In our freeze dryer a rack of trays stands over the mouth of a cold steel pot. Please design the removable piece between them.

Heights are from the top of the mouth, radii from its axis. The mouth has a bore of 110 mm radius with a 1 mm chamfer; the clear cover round you has an inside radius of 118 mm.

The rack has six legs 16 mm wide, their outer faces at 108.5 mm, and must stand with their feet at +2. People lower it by hand without seeing the legs well. Fully loaded it weighs 81 N. A steel guide tube of 60 mm radius also hangs from you, by a lip of 70 mm radius; it weighs 5 N and carries the vapour down. A probe 3 mm thick on a thin lead must pass from the pot to the trays, outside that tube.

The pot reaches -55 °C and is wiped with water and mild detergent. We make 300 machines a year.

This ring centres the rack and the guide tube over the pot. It is turned from acetal, which stands water and detergent and won't scratch the steel mouth.

A spigot 5 mm deep sits in the mouth with 0.4 mm of play a side. Acetal shrinks more than steel in the cold, so it can't jam there. The outside radius of 116 mm rests on the steel and clears the cover by nearly 2 mm.

The legs stand in a recess of 110 mm radius. Its upper 8 mm widens to 114.5 mm, so a rack lowered about 5 mm off centre still slides in. The opening of 60.5 mm lets the guide tube through and holds its lip. A 6 mm hole outside the lip passes the probe.

The thinnest place under load is 2 mm, where floor and outer rim meet. If only the 96 mm under the six legs bear the rack, and the whole round bears the tube, they cause 81 x 3.3 / (96 x 2²/6) + 5 x 46 / (691 x 2²/6) = 4.7 MPa there. Acetal yields at about 60 MPa.

The part in FreeCAD (millimetres):

```python
"""Support ring."""

import FreeCAD as App
import Part
from FreeCAD import Vector

POT_R = 110
GUIDE_R = 60
RING_R, RING_H, RING_OPEN_R, RING_FLOOR, RING_SPIGOT = 116, 13.5, GUIDE_R + 0.5, 2, 5
RING_LEAD_IN, RING_HOLE, RING_HOLE_AT = (4.5, 8), 6, (55, 55)  # the hole passes the sample probe


def turned(profile):
    """A round piece from its (r, z) outline."""
    points = [Vector(r, 0, z) for r, z in profile]
    face = Part.Face(Part.makePolygon(points + points[:1]))
    return face.revolve(Vector(0, 0, 0), Vector(0, 0, 1), 360)


RING_OUTSIDE = [(RING_R - 0.5, RING_H), (RING_R, RING_H - 0.5), (RING_R, 0), (POT_R - 0.4, 0), (POT_R - 0.4, 1 - RING_SPIGOT), (POT_R - 1.4, -RING_SPIGOT)]
RING_INSIDE = [(RING_OPEN_R, -RING_SPIGOT), (RING_OPEN_R, RING_FLOOR), (POT_R, RING_FLOOR), (POT_R, RING_H - RING_LEAD_IN[1]), (POT_R + RING_LEAD_IN[0], RING_H)]

support = turned(RING_OUTSIDE + RING_INSIDE)
hole = Part.makeCylinder(RING_HOLE / 2, RING_SPIGOT + RING_FLOOR + 2, Vector(*RING_HOLE_AT, -RING_SPIGOT - 1))

result = support.cut(hole)
Part.show(result)
```
